Two ball bearings side by side hold the rotors of a screw compressor. One part must clamp both outer rings into the housing. Positions are y/z in mm from midway between the shafts.

- Bearings: outer rings 90 mm at 42/0 and 52 mm at -42/0, with 1 mm corners, standing 0.1 mm above the chamber floor.
- Turning inside them: cages 69 and 41 mm across, shaft nuts 58 and 38 mm.
- Chamber: overlapping bores of 94 mm at 42/0, 62 at -42/0, 68 at -5/26, 18 at -10/-14, 22 at 97/0 and 20 at -74/14. It is 27 mm deep.
- M8 threads in the floor at -10/34, -10/-14, 97/0 and -74/14.
- Clamping: over 10 kN on each bearing.
- Hot oil, about 80 °C.
- Yearly number: 3,000.

Both rings lie at one height, so a single flat plate can clamp them. It is laser cut from S355, tumbled, and ground on both faces so that it bears evenly. Thickness is 7.5 mm.

The outline follows the chamber's bores with 0.5 mm of play, which uses all the width there is round the bearings. Two openings, 82 and 44 mm, overlap each outer ring by 4 mm. They clear the cages, and leave 12 and 3 mm round the nuts.

Four 9 mm holes take M8 screws. Two stand between the openings, which are 21 mm apart, and one beyond each bearing, so each ring is pulled down from both sides. At 12 N m a screw gives 12 / (0.2 x 0.008) = 7.5 kN, or 30 kN in all. Because the rings stand 0.1 mm proud, the plate lands on them first. But its rims round the openings are only 5.5 and 8.5 mm wide, and bend until the plate's ends beyond the outer screws rest on the floor. Each outer screw stands about midway between ring and plate end, so half its force, 3.7 kN, reaches the ring. The two inner screws lose an estimated 1.4 kN to the floor, and give each ring (15 - 1.4) / 2 = 6.8 kN. That makes about 10.5 kN for each bearing, which meets the 10 kN with little to spare.

CAD program (FreeCAD, mm):

```python
"""Bearing retainer.

z counts from the housing's feet, so the shafts lie at z = 154; x = 0 is the face on the bearings.
"""

import math
import FreeCAD as App
import Part
from FreeCAD import Vector

M8_CLEAR = 9
AXIS_Z, CENTRES = 154, 84
MALE, FEMALE = (CENTRES / 2, AXIS_Z), (-CENTRES / 2, AXIS_Z)  # y, z
NJ208, B7308 = (40, 80, 18, 11, 14, 49.5, 54), (40, 90, 23, 15.1, 12)
NJ2205, B7205 = (25, 52, 18, 7.5, 13, 31.5, 34.7), (25, 52, 15, 8.4, 12)
DISCHARGE_BEARINGS = [(MALE, NJ208, B7308), (FEMALE, NJ2205, B7205)]
RETAINER_T, RETAINER_LIP, RETAINER_PLAY = 7.5, 4, 0.5
RETAINER_SCREWS = [(-10, 188), (-10, 140), (97, AXIS_Z), (-74, 168)]  # each ring lies between them
NUT_BORES, SCREW_BAYS = [(MALE, 94), (FEMALE, 62), ((-5, 180), 68)], list(zip(RETAINER_SCREWS[1:], (18, 22, 20)))


def polar(centre, r, angle):
    """The point at r and angle from centre, in the plane square to the rotors."""
    return centre + Vector(0, r * math.cos(angle), r * math.sin(angle))


def angle_to(centre, point):
    return math.atan2(point.z - centre.z, point.y - centre.y)


def corner(bore, following):
    """Where the counterclockwise outline passes from one bore to the following one."""
    (at, d), (next_at, next_d) = bore, following
    centre, next_centre = Vector(0, *at), Vector(0, *next_at)
    r, next_r = d / 2, next_d / 2
    gap = centre.distanceToPoint(next_centre)
    turn = math.acos((r**2 + gap**2 - next_r**2) / (2 * r * gap))
    return polar(centre, r, angle_to(centre, next_centre) - turn)


def nut_room(play):
    """The bearing chamber's section, drawn in by play all round."""
    male, female, middle = NUT_BORES
    low_bay, male_bay, female_bay = SCREW_BAYS
    # counterclockwise from the bottom of the male bore
    outline = [male, male_bay, male, middle, female, female_bay, female, low_bay]
    edges = []
    for i, bore in enumerate(outline):
        following = outline[(i + 1) % len(outline)]
        centre, next_centre = Vector(0, *bore[0]), Vector(0, *following[0])
        r = bore[1] / 2 - play
        end = corner(bore, following)
        a0 = angle_to(centre, corner(outline[i - 1], bore))
        a1 = angle_to(centre, end)
        if a1 < a0:
            a1 += 2 * math.pi
        edges.append(Part.Arc(polar(centre, r, a0),
                              polar(centre, r, (a0 + a1) / 2),
                              polar(centre, r, a1)).toShape())
        # round the corner between the two bores
        inward = (centre - end).normalize()
        next_inward = (next_centre - end).normalize()
        edges.append(Part.Arc(end + inward * play,
                              end + (inward + next_inward).normalize() * play,
                              end + next_inward * play).toShape())
    return Part.Face(Part.Wire(edges))


def hole(at, r):
    return Part.makeCylinder(r, RETAINER_T + 2, Vector(-1, *at), Vector(1, 0, 0))


retainer = nut_room(RETAINER_PLAY).extrude(Vector(RETAINER_T, 0, 0))
for at, _, ball in DISCHARGE_BEARINGS:
    retainer = retainer.cut(hole(at, ball[1] / 2 - RETAINER_LIP))
for at in RETAINER_SCREWS:
    retainer = retainer.cut(hole(at, M8_CLEAR / 2))

result = retainer
Part.show(result)
```
